This piece fronts the robot-side half of a tool changer. It holds and guides the lock, and the tool pulls on it. Heights z count from the coupling face, angles from +x.

- Seat: a recess 119 × 14 in anodised aluminium, over an 80 mm air cylinder at up to 0.68 MPa. An 84 × 1.5 O-ring in its floor, in a groove 83 to 87 mm across, seals against this piece's flat underside.
- Radius 50: M8 heads, 13 × 8, every 60° from 0°; M3 heads at 150° and 330°; all sunk. A 10 mm dowel at 220°.
- Two 8 mm pins, radius 51.75, at 90° and 272.5°.
- The tool's bore takes a boss 76 across and 23 high.
- Six 14.288 mm balls at z 11, every 60° from 0°. Their centres move between radius 29.6 and 35.5, no further out. Each pulls with up to 2.7 kN along z.
- A 56.44 mm cam slides inside, between z −12 and 23, and takes side load.
- A 19.92 mm stem with a 20 × 2.5 O-ring; its piston, nested 38 mm wide, stops at z −24.
- Oil and dust; 500 a year.

Rolling balls and a sliding cam call for hard steel, and oil and dust for stainless: 420, turned and milled soft, vacuum hardened to 55 HRC, then ground where it seats, guides and locates.

Each ball runs in a 14.5 mm radial hole that narrows at 14° to about 13.5 mm at the boss's surface, so the ball stops at radius 35.5. The steel between the holes carries the pull: 6 × 2.7 kN over some 1,110 mm² is 15 MPa.

The boss is bored 58 mm from about the balls' centres up, and 56.5 mm below, where it guides the cam steel on steel. Its tip tapers at 30° to lead the tool on.

Under the 12.5 mm deep cup, the floor reaches 3 mm into the cylinder and goes on as a 34 mm collar. The collar guides the stem, holds its O-ring and stops the piston. The M8 seats are 8.5 mm deep and leave 5.5 mm of steel under the heads.

CAD program (CadQuery, mm):

```python
"""Flange."""

import math
import cadquery as cq

EDGE, LEAD_IN = 0.4, 0.8  # broken edges; chamfers where pieces go together
GROOVE_CORNER = 0.5
PLAY = 0.06  # comes off the flange's outside; the seat's anodising takes back up to 0.03
BOLT_R = 50
BOLTS = 6
BOLT_HOLE = 9
FLANGE_D = 119
FLANGE_T, CUP_DEPTH, FLOOR_D, FLOOR_Z = 14, 12.5, 68, -17  # the cup's floor reaches into the cylinder
BOSS_D, BOSS_BORE, BOSS_H, BOSS_TAPER, BOSS_TAPER_H = 76, 58, 23, 30, 5
GUIDE_D, GUIDE_TOP, GUIDE_RAMP = 56.5, 9.5, 30  # the cup's lower part guides the cam, and takes the balls' side load
COLLAR_D, COLLAR_END = 34, -24  # the stem's guide
STEM_D = 20
STEM_GROOVE_D, STEM_GROOVE_WIDTH = 24.1, 3.3
STEM_SEAL_Z = -18.5
BOLT_SEAT_D, BOLT_SEAT_LENGTH = 14, 8.5
KEEPERS, KEEPER_ANGLE, KEEPER_HOLE, KEEPER_SEAT_D, KEEPER_SEAT_LENGTH = 2, 150, 3.4, 6.5, 3.5  # M3, hold the flange while the M8 screws are out
DOWEL_ANGLE = 220
DOWEL_SLIP = 10.05
BALL_D, BALL_Z = 14.288, 11  # 9/16 in
BALL_OUT = 35.5  # the ball's centre when the lip holds it
BALL_HOLE, LIP_ANGLE = 14.5, 14
PIN_R = 51.75
PIN_ANGLES = (90, 272.5)
PIN_D = 8


def sin(angle):
    return math.sin(math.radians(angle))


def cos(angle):
    return math.cos(math.radians(angle))


def tan(angle):
    return math.tan(math.radians(angle))


def polar(r, angle):
    return (r * cos(angle), r * sin(angle))


def chamfered(corners):
    """The points of an outline whose corners are (r, z), or (r, z, chamfer)."""
    points = []
    for k, (r, z, *size) in enumerate(corners):
        for other in (corners[k - 1], corners[(k + 1) % len(corners)]) if size else ():
            part = size[0] / math.dist((r, z), other[:2])
            points.append((r + (other[0] - r) * part, z + (other[1] - z) * part))
        points += [] if size else [(r, z)]
    return points


def circles(part, z, largest):
    """The round edges at a height, up to a diameter."""
    return part.edges("%CIRCLE").filter(lambda edge: abs(edge.Center().z - z) < 0.01 and edge.radius() <= largest / 2 + 0.01)


def round_corners(part, groove_d):
    return part.edges("%CIRCLE").filter(lambda edge: abs(2 * edge.radius() - groove_d) < 0.01).fillet(GROOVE_CORNER)


BOLT_ANGLES = [k * 360 / BOLTS for k in range(BOLTS)]
PINS = [polar(PIN_R, a) for a in PIN_ANGLES]
BOSS_TIP_D = BOSS_D - 2 * BOSS_TAPER_H * tan(BOSS_TAPER)
FLANGE_SECTION = [
    (BOSS_BORE / 2, BOSS_H, EDGE), (BOSS_TIP_D / 2, BOSS_H), (BOSS_D / 2, BOSS_H - BOSS_TAPER_H), (BOSS_D / 2, 0, EDGE),
    (FLANGE_D / 2 - PLAY / 2, 0, EDGE), (FLANGE_D / 2 - PLAY / 2, -FLANGE_T, LEAD_IN),
    (FLOOR_D / 2, -FLANGE_T, LEAD_IN), (FLOOR_D / 2, FLOOR_Z, EDGE), (COLLAR_D / 2, FLOOR_Z, LEAD_IN), (COLLAR_D / 2, COLLAR_END, LEAD_IN),
    (STEM_D / 2, COLLAR_END, LEAD_IN), (STEM_D / 2, STEM_SEAL_Z - STEM_GROOVE_WIDTH / 2), (STEM_GROOVE_D / 2, STEM_SEAL_Z - STEM_GROOVE_WIDTH / 2),
    (STEM_GROOVE_D / 2, STEM_SEAL_Z + STEM_GROOVE_WIDTH / 2), (STEM_D / 2, STEM_SEAL_Z + STEM_GROOVE_WIDTH / 2), (STEM_D / 2, -CUP_DEPTH, EDGE),
    (GUIDE_D / 2, -CUP_DEPTH, EDGE), (GUIDE_D / 2, GUIDE_TOP), (BOSS_BORE / 2, GUIDE_TOP + (BOSS_BORE - GUIDE_D) / 2 / tan(GUIDE_RAMP))]
LIP_START = BALL_OUT + (BALL_D / 2 / cos(LIP_ANGLE) - BALL_HOLE / 2) / tan(LIP_ANGLE)  # where the ball's hole begins to narrow

inside, outside = GUIDE_D / 2 - 3, BOSS_D / 2 + 1
ball_hole = (
    cq.Workplane("XZ", origin=(0, 0, BALL_Z))
    .polyline([(inside, 0), (inside, BALL_HOLE / 2), (LIP_START, BALL_HOLE / 2), (outside, BALL_HOLE / 2 - (outside - LIP_START) * tan(LIP_ANGLE)), (outside, 0)])
    .close()
    .revolve(360, (0, 0, 0), (1, 0, 0))
)

flange = cq.Workplane("XZ").polyline(chamfered(FLANGE_SECTION)).close().revolve(360, (0, 0, 0), (0, 1, 0))
flange = round_corners(flange, STEM_GROOVE_D)
flange = (
    flange.copyWorkplane(cq.Workplane("XY"))
    .pushPoints([polar(BOLT_R, DOWEL_ANGLE)]).hole(DOWEL_SLIP)
    .pushPoints(PINS).hole(PIN_D)
)
flange = circles(flange, -FLANGE_T, DOWEL_SLIP).chamfer(EDGE)
flange = (
    flange.copyWorkplane(cq.Workplane("XY"))
    .polarArray(BOLT_R, 0, 360, BOLTS).cboreHole(BOLT_HOLE, BOLT_SEAT_D, BOLT_SEAT_LENGTH)
    .polarArray(BOLT_R, KEEPER_ANGLE, 360, KEEPERS).cboreHole(KEEPER_HOLE, KEEPER_SEAT_D, KEEPER_SEAT_LENGTH)
)
flange = circles(flange, 0, BOLT_SEAT_D).chamfer(EDGE / 2)
for angle in BOLT_ANGLES:
    flange = flange.cut(ball_hole.rotate((0, 0, 0), (0, 0, 1), angle))

result = flange
```
